A vacuum valve's moving seal hangs from this plate, which also closes the top of the housing. Datum: the joint face where it lies on the housing flange.

**Below.** The flange is 70 mm across with a 40 mm bore. From 4.3 mm under the datum the housing's tube narrows this to 39.4 mm. A 46.6 mm recess, 2 mm deep, holds an O-ring 39.34 mm inside and 2.62 mm thick, which must travel with this plate when it is lifted out. A bellows of thin steel leaves, 32 mm outside and 20 mm inside, starts 6.3 mm under the datum and must join gas-tight.

**Above.** A guide disc lies 5.7 mm over the datum. It centres by a register 31.9 mm across and 4 mm long, and its 18 mm sleeve passes down through the plate. A 4 mm pin, 18 mm long, crosses the sleeve 2.8 mm under the datum and must not work out. The bellows breathes through a 1.5 mm hole in the disc, 11.35 mm from the axis, which opens in the register's underside.

Six M4 screws on 58.7 mm pass through. Air above, high vacuum below, 150 °C bake, 400 a year.

Joining thin leaves to a solid plate is the hard part. A thick edge would draw the heat and leave the leaf unfused or burnt. So the plate ends in a lip that tapers from 1.2 mm at its 29 mm neck to 0.3 mm at the 32 mm rim, thin only where it melts.

Above the lip, a spigot 39.9 mm across and 4 mm long centres the plate in the flange. It stretches the O-ring by 1.4%, enough to carry it in and out.

The through bore is 20 mm. It clears the 18 mm sleeve by 1 mm all round, and covers both ends of the cross pin so that it stays put.

The upper recess is 32 mm across and 5 mm deep. The 4 mm register therefore stops 1 mm short of its floor, and air can pass there to the bellows. With the spigot behind it, the floor is still 4.7 mm thick.

Material is 304L, turned from bar, with six 4.5 mm clearance holes.

CAD program (CadQuery, mm):

```python
"""Bellows plate."""

import cadquery as cq

EDGE = 0.5  # chamfer on rims and mouths
BREAK = 0.3  # chamfer on the spigot's end
FIT = 0.1  # play of the spigot in the flange's bore, taken off the spigot
STACK_D = 70
PLATE_T = 5.7
SCREWS = 6
SCREW_CIRCLE = 58.7
SCREW_HOLE = 4.5
FLANGE_BORE = 40
PLATE_SPIGOT = 4  # centres the plate and carries the O-ring in, stretched 1.4%
REGISTER_D = 32
REGISTER_DEPTH = 5
BELLOWS_OD, BELLOWS_ID = 32, 20
LIP_T, LIP_ROOT, LIP_NECK_D, LIP_NECK_H = 0.3, 1.2, 29, 2  # tapered weld lip
PLATE_DROP = PLATE_SPIGOT + LIP_NECK_H + LIP_T

spigot = (
    cq.Workplane("XY")
    .circle((FLANGE_BORE - FIT) / 2)
    .extrude(-PLATE_SPIGOT)
    .faces("<Z")
    .edges()
    .chamfer(BREAK)
)

# A rim that thins outward to suit the bellows' leaf
weld_lip = (
    cq.Workplane("XZ")
    .polyline(
        [
            (0, 0),
            (LIP_NECK_D / 2, 0),
            (LIP_NECK_D / 2, -PLATE_DROP + LIP_ROOT),
            (BELLOWS_OD / 2, -PLATE_DROP + LIP_T),
            (BELLOWS_OD / 2, -PLATE_DROP),
            (0, -PLATE_DROP),
        ]
    )
    .close()
    .revolve(360, (0, 0, 0), (0, 1, 0))
)

plate = (
    cq.Workplane("XY")
    .circle(STACK_D / 2)
    .extrude(PLATE_T)
    .faces(">Z")
    .workplane(origin=(0, 0, 0))
    .hole(REGISTER_D, REGISTER_DEPTH)
    .faces("<Z or >Z")
    .edges()
    .chamfer(EDGE)
    .union(spigot)
    .union(weld_lip)
    .faces(">Z")
    .workplane(origin=(0, 0, 0))
    .hole(BELLOWS_ID)
    .faces(">Z")
    .workplane(origin=(0, 0, 0))
    .polarArray(SCREW_CIRCLE / 2, 0, 360, SCREWS)
    .hole(SCREW_HOLE)
)

result = plate
```
